Wanted: the pad on which a pool cleaner stands, and round which its soft disc turns. It rests on vinyl liner, pressed down by about 40 N.

Datum: the floor point at its centre; x right, y forward, z up.

- Foot flange above: 134 mm across, z = 27 to 31 at the middle, thinning to about z = 30 at the ears. Its ears reach 69.4 mm radius on both sides, at y = 24 to 48 and −44 to −28. The pad is fitted by hand and must seal here.
- Skirt round the flange: stiff, an oval 154 mm wide and 178 mm long inside, centred at y = −16. Its lower edge is at z = 30 to 33, and the pad must clear it.
- Disc: 134 mm hole, rim 5 mm thick and 164 mm across, underside at z = 7.3. It turns freely, and the owner pulls it on and off.
- Water: 4 m³/h with 5 mm grit enters under the disc and leaves upward through the middle. Apart from leakage round the disc's rim, none may enter above it.
- Service: with the disc off, the valve comes out downward to the rear. It is a 30 mm pipe with tabs 41 mm across, a stiff 38 mm ring and a soft 50 mm flange. Their axis passes z = 50 at the centre and slopes at 44°.

Make 30,000 a year, for chlorinated water.

The pad must stretch over the flange, let a disc stretch over it and spare the liner, so it is TPU. It is injection moulded with two side slides, which form the disc's track and the side openings.

The rim's bore is 133.4 mm, so it grips the 134 mm flange. The ears fill windows that lie above the sealing ledge, and the other side pockets are blind, so above the disc only the track's running play leaks.

The track is 133 mm across and 6 mm high, which gives the disc 0.5 mm of radial play and 1 mm of height. The sole below is 142 mm, a 6% stretch for the disc's hole. Four blocks reach out to 77 mm radius over the disc and keep it down.

Eight notches, 7.3 mm high, pass the grit. Together they open about 1,250 mm², so 4 m³/h enters at 0.9 m/s. The rear notch is wider and runs up into a 43 mm arch in line with the pipe, which clears the tabs and, by 0.4 mm, the ring; the soft flange folds to follow.

The part in CadQuery (millimetres):

```python
"""Footpad."""

import math
import cadquery as cq

LEAN, AXIS_Z = 44, 50
AXIS = cq.Plane((0, 0, AXIS_Z), (1, 0, 0), (0, math.cos(math.radians(LEAN)), math.sin(math.radians(LEAN))))
WALL = 2.5
DRAFT = 1
FLANGE_R, FLANGE_Z, FLANGE_T = 67, 27, 4
EAR_YS = [(24, 48), (-44, -28)]
SOLE_R, SOLE_BORE_R, SOLE_Z, NOTCH_Z = 71, 58, 7, 7.3
NOTCHES, NOTCH_W, REAR_NOTCH_W = 8, 15, 42
ARCH, ARCH_Y = (21.5, 19.5), -52  # half axes of the arch over the rear notch, which lies in line with the pipe and lets the valve out
TRACK_R, TRACK_Z = 66.5, 13
PAD_R, PAD_BORE_R, PAD_Z = 70, 62.3, 34
BLOCKS, BLOCK_R, BLOCK_W, BLOCK_Z = (-8, 90, 188, 270), 77, 16, 29
POCKET_Z, POCKET_R, POCKET_YS = (15.5, 25), 64.5, [(18, 53), (56, 63.5), (-53, -22), (-63.5, -56)]
RIM_NOTCH_Y = (46, 52)
PAD_GRIP_R = FLANGE_R - 0.3  # stretched over the foot's flange


def lean(height, degrees=DRAFT):
    """What a draft takes away over a height."""
    return height * math.tan(math.radians(degrees))


def turned(*points):
    """A solid of revolution about z from (radius, height) corners."""
    return cq.Workplane("XZ").polyline(points).close().revolve(360, (0, 0, 0), (0, 1, 0))


def footpad_openings(spans, heights, floor):
    """Openings in both sides of the footpad, each over its span of y, from the outside in to the floor's radius."""
    low, high = heights
    openings = cq.Workplane("XY")
    for rear, front in spans:
        openings = openings.add(
            cq.Workplane("XY", origin=(0, (rear + front) / 2, (low + high) / 2))
            .box(4 * BLOCK_R, front - rear, high - low)
            .edges("|X").fillet(min(front - rear, high - low) / 5)
        )
    return openings.combine().cut(cq.Workplane("XY").circle(floor).extrude(PAD_Z, both=True))


def footpad_windows():
    """The foot's ears fill them; they lie above the ledge on which its flange seals, so no water passes"""
    spans = [(rear - 0.7, front + 0.7) for rear, front in EAR_YS]
    return footpad_openings(spans, (FLANGE_Z - 0.2, FLANGE_Z + FLANGE_T - 0.4), PAD_GRIP_R - 0.5)


def sole_notches():
    """The only ways from under the disc to the mouth: notches as high as the sole, and a wide arch at the rear"""
    wide, high = ARCH
    notches = (
        cq.Workplane(AXIS).workplane(offset=-130)
        .ellipseArc(wide, high, 182, 358, startAtCurrent=False)
        .lineTo(wide + 2, 50)
        .lineTo(-wide - 2, 50)
        .close()
        .extrude(130)
    )
    rear = cq.Workplane("XY").box(100, 100, 100, centered=(True, False, False))
    notches = notches.intersect(rear.translate((0, ARCH_Y - 100, FLANGE_Z - 6 - 100)))
    for k in range(NOTCHES):
        half = ((NOTCH_W if k else REAR_NOTCH_W) + NOTCH_Z) / 2
        top = half - NOTCH_Z / math.tan(math.radians(60))
        notch = (
            cq.Workplane("XZ").workplane(offset=SOLE_BORE_R - 8)
            .polyline([(-half, 0), (half, 0), (top, NOTCH_Z), (-top, NOTCH_Z)])
            .close()
            .extrude(SOLE_R - SOLE_BORE_R + 9)
        )
        notches = notches.union(notch.rotate((0, 0, 0), (0, 0, 1), k * 360 / NOTCHES))
    return notches


def block_core():
    """The footpad's blocks are hollow from above"""
    length, width, height = BLOCK_R - PAD_R - WALL, BLOCK_W - 2 * WALL, BLOCK_Z - TRACK_Z - WALL
    less = 2 * lean(height)
    return (
        cq.Workplane("XY", origin=(PAD_R + 2.3, 0, BLOCK_Z))
        .rect(length, width)
        .workplane(offset=-height)
        .rect(length - less, width - less)
        .loft(ruled=True)
    )


pad = turned((SOLE_BORE_R + 1.5, 0), (SOLE_R - 3, 0), (SOLE_R, 3), (SOLE_R, SOLE_Z - 0.1), (TRACK_R, SOLE_Z), (TRACK_R, TRACK_Z), (PAD_R, TRACK_Z + 0.1),
             (PAD_R - 0.2, PAD_Z), (PAD_GRIP_R + 1, PAD_Z), (PAD_GRIP_R + 0.05, PAD_Z - 1), (PAD_GRIP_R, FLANGE_Z), (PAD_BORE_R + 0.2, FLANGE_Z),
             (PAD_BORE_R, SOLE_Z), (SOLE_BORE_R, SOLE_Z - 0.5), (SOLE_BORE_R, 1.5))

# four blocks keep the disc in its track
block = (
    cq.Workplane("XY", origin=((BLOCK_R + PAD_R - 2) / 2, 0, TRACK_Z + 0.1))
    .placeSketch(cq.Sketch().rect(BLOCK_R - PAD_R + 2, BLOCK_W).vertices().fillet(1.5))
    .extrude(BLOCK_Z - TRACK_Z - 0.1, taper=DRAFT)
)
for angle in BLOCKS:
    pad = pad.union(block.rotate((0, 0, 0), (0, 0, 1), angle))
for angle in BLOCKS:
    pad = pad.cut(block_core().rotate((0, 0, 0), (0, 0, 1), angle))

pad = pad.cut(footpad_openings(POCKET_YS, POCKET_Z, POCKET_R))  # blind pockets
pad = pad.cut(footpad_openings([RIM_NOTCH_Y], (TRACK_Z - 1.5, POCKET_Z[0] + 1.5), TRACK_R + 0.6))
pad = pad.cut(footpad_windows()).cut(sole_notches())

result = pad
```
